- Holds the upper latches of two neighbouring glass doors under the ceiling of a robot's showcase. 400 a year.
- Datum: the seam between the doors; heights down from the ceiling; x outward from the plane on which the latches are mounted.
- Latches: 47 down, 22 high. M4 screws from outside, 14.5 and 73.5 to either side of the seam. A lead leaves each latch's back 54 from the seam.
- Ceiling: 3 mm aluminium with M4 nuts at x -21, 60 to either side.
- A light bar hangs from the ceiling, just outside x 0.
- Goods pass underneath: stay within 62 of the ceiling.
- Each latch may be tugged outward with 200 N, both at once.

The latches need an upright face hung from the ceiling: a plain angle, laser-cut and bent from 3 mm 5052-H32, which bends without cracking. It is 164 long, so both latches and their screws fit on one piece.

The tug sets the thickness. Each latch pulls with 200 N, 44 mm below the flange, on half the length: 200 x 44 / (82 x 3² / 6) = 72 MPa. In 2 mm it would be 165 MPa, too near this alloy's yield of about 190.

The upright leg ends 59 down, just below the latches, to leave the goods their height. The flange turns inward, 30 wide, away from the light bar. Its two M4 screws sit 21 from the latch plane, 15 from where the bend ends and the flange bears on the ceiling, and take about 400 x 47 / 15 / 2 = 630 N each, which M4 carries easily. Nuts for the latches are clinched into the flat blank. Two 12 mm holes pass the leads.

CAD program (CadQuery, mm):

```python
"""Lock bracket. The solid's origin is in the robot's middle at ground level: the latch plane is x = 250, the seam y = 0 and the ceiling z = 1240."""

import cadquery as cq

SIDES = (1, -1)
CLEAR = {3: 3.4, 4: 4.5, 5: 5.5, 6: 6.6, 8: 9}  # clearance holes
CLINCH_HOLE = {3: 4.2, 4: 5.4, 8: 10.5}
SILL_X = 250
CEILING_Z = 1240
PULL_Z = 1185
PULL_SCREW_Z = 8
LATCH_OFF = 30
LATCH_Z = PULL_Z + PULL_SCREW_Z
LATCH_EARS = (-15.5, 43.5)
LATCH_LEAD = 24
LATCH_LEAD_D = 12
LOCK_SHEET, LOCK_FLANGE, LOCK_HALF, LOCK_LOW, LOCK_SCREW_AT = 3, 30, 82, LATCH_Z - 12, (SILL_X - 21, 60)  # the upper latches' bracket

BEND = 2 * LOCK_SHEET  # outside radius
BRACKET_SCREWS = [(LOCK_SCREW_AT[0], end * LOCK_SCREW_AT[1]) for end in SIDES]
LATCH_SCREWS = [(side * (LATCH_OFF + ear), 0) for side in SIDES for ear in LATCH_EARS]
LATCH_LEADS = [(side * (LATCH_OFF + LATCH_LEAD), 0) for side in SIDES]

# hangs under the ceiling, with a latch behind each door
bracket = (
    cq.Workplane("XZ")
    .moveTo(SILL_X, LOCK_LOW)
    .lineTo(SILL_X, CEILING_Z - BEND)
    .tangentArcPoint((SILL_X - BEND, CEILING_Z), relative=False)
    .lineTo(SILL_X - LOCK_FLANGE, CEILING_Z)
    .lineTo(SILL_X - LOCK_FLANGE, CEILING_Z - LOCK_SHEET)
    .lineTo(SILL_X - BEND, CEILING_Z - LOCK_SHEET)
    .tangentArcPoint((SILL_X - LOCK_SHEET, CEILING_Z - BEND), relative=False)
    .lineTo(SILL_X - LOCK_SHEET, LOCK_LOW)
    .close()
    .extrude(LOCK_HALF, both=True)
)

ceiling_holes = (
    cq.Workplane("XY", origin=(0, 0, CEILING_Z - LOCK_SHEET))
    .pushPoints(BRACKET_SCREWS)
    .circle(CLEAR[4] / 2)
    .extrude(LOCK_SHEET)
)
latch_plane = cq.Workplane("YZ", origin=(SILL_X, 0, LATCH_Z))
screw_holes = latch_plane.pushPoints(LATCH_SCREWS).circle(CLINCH_HOLE[4] / 2).extrude(-LOCK_SHEET)
lead_holes = latch_plane.pushPoints(LATCH_LEADS).circle(LATCH_LEAD_D / 2).extrude(-LOCK_SHEET)

result = bracket.cut(ceiling_holes).cut(screw_holes).cut(lead_holes)
```
